This plate is the floor of a wheeled robot's body. Datum: its centre, x forward, y left, in mm.

- Body walls around it: 734 × 496 inside, corner radius 60.
- Steering housings, 64 across, pass through at (±247, ±182). Each takes four M5 on a 75 circle, on the x and y directions.
- Steering stops: M5 at (±262.2, ±231.7) and (±211.5, ±144).
- Battery tray below: M5 at x ±125, y ±60 and ±225.
- Electronics above: M4 at (±139, ±48), (±261, ±48), (−66, 55), (−10, 55), (8, 55), (76, 55), (−80, 205), (−4, 205); M3 at x −77 and −23, y −230 and −150.
- Two 7 mm leads rise at (45, −219).
- Two mild-steel beams stand on it for good, |y| 97 to 133.

Each wheel brings 213 N and up to 52 N m. Indoors; 40 a year.

The plate must carry four wheel corners and hold fifty screws without loose nuts. I make it from 5 mm mild steel S235, laser-cut and tapped. Five millimetres gives an M5 one full diameter of thread, and the steel beams can be welded straight on.

At a corner, 52 N m across the 75 mm screw circle pulls one screw with about 0.7 kN, which that thread bears easily.

The outline is 730 × 492 mm with 58 mm corners, 2 mm inside the body walls all round. The housing holes are 64.5 mm, 0.25 mm clear all round, so each housing drops in and stands within 0.25 mm of its place; its screws, in clearance holes, only clamp it. A 30 mm hole passes the two leads with room for a bush. There are also two windows, 190 × 100 and 80 × 76 mm, with 15 mm corner radii. Powder coating follows the welding, with all fifty threads plugged, since the powder would clog them.

The model, in OpenSCAD:

```openscad
// Chassis plate.

$fn = 96;

BODY_L = 738;
BODY_W = 500;
BODY_R = 62;
CHASSIS_T = 5;
CHASSIS_IN = 4;
TRAY_SCREWS = [for (sx = [1, -1], y = [-225, -60, 60, 225]) [sx * 125, y]];
BATTERY_PLUG_AT = [45, 28];
DRIVERS = [for (x = [200, -200], y = [-48, 48]) [x, y]];
DRIVER_PITCH = 122;
CONTROLLER_AT = [-50, -190];
CONTROLLER_HOLES = [80, 54];
CONTACTOR_AT = [-38, 55];
CONTACTOR_PITCH = 56;
FUSE_AT = [-42, 205];
FUSE_PITCH = 76;
RETURN_AT = [42, 55];
RETURN_PITCH = 68;
BATTERY_WAY = [BATTERY_PLUG_AT[0], -219];  // for the leads of the battery's socket
WAY_D = 30;
WHEELBASE = 494;
TRACK = 364;
STEER_HOUSING_D = 64;
STEER_FLANGE_PCD = 75;
// the steering's end stops
STOP_R = 52;
STOP_PIN_ANGLE = 150;
STOP_ANGLE = 103;

function polar(r, angle) = [r * cos(angle), r * sin(angle)];

function circle_of(d, count, first = 0) =
    [for (k = [0 : count - 1]) polar(d / 2, first + k * 360 / count)];

// The same points at all four steering housings; neighbouring corners are mirror images.
function at_corners(points) =
    [for (sx = [1, -1], sy = [1, -1], p = points)
        [sx * (WHEELBASE / 2 - p[0]), sy * (TRACK / 2 - p[1])]];

function ears(at, pitch) = [for (s = [1, -1]) [at[0] + s * pitch / 2, at[1]]];

STOP_SCREWS = [for (s = [1, -1]) polar(STOP_R, STOP_PIN_ANGLE + s * STOP_ANGLE)];
STEER_HOLES = circle_of(STEER_FLANGE_PCD, 4);

// along the right body wall; the fuses lie along the left
CONTROLLER_POSTS = [for (sx = [1, -1], sy = [1, -1])
    CONTROLLER_AT + [sx * CONTROLLER_HOLES[1] / 2, sy * CONTROLLER_HOLES[0] / 2]];

UNIT_EARS = concat(
    [for (at = DRIVERS) each ears(at, DRIVER_PITCH)],
    ears(CONTACTOR_AT, CONTACTOR_PITCH),
    ears(FUSE_AT, FUSE_PITCH),
    ears(RETURN_AT, RETURN_PITCH)
);

CHASSIS_THREADS = [
    [3, CONTROLLER_POSTS],
    [4, UNIT_EARS],
    [5, concat(at_corners(concat(STEER_HOLES, STOP_SCREWS)), TRAY_SCREWS)]
];

module oblong(x0, x1, y0, y1, r) {
    translate([x0 + r, y0 + r])
        offset(r = r)
            square([x1 - x0 - 2 * r, y1 - y0 - 2 * r]);
}

module holes(points, d) {
    for (p = points)
        translate(p) circle(d = d);
}

module body_outline(inset) {
    oblong(inset - BODY_L / 2, BODY_L / 2 - inset,
           inset - BODY_W / 2, BODY_W / 2 - inset, BODY_R - inset);
}

module chassis_windows() {
    oblong(-95, 95, -85, 15, 15);
    oblong(15, 95, 152, 228, 15);
}

linear_extrude(height = CHASSIS_T)
    difference() {
        body_outline(CHASSIS_IN);
        chassis_windows();
        holes(at_corners([[0, 0]]), STEER_HOUSING_D + 0.5);
        holes([BATTERY_WAY], WAY_D);
        for (thread = CHASSIS_THREADS)
            holes(thread[1], thread[0]);
    }
```
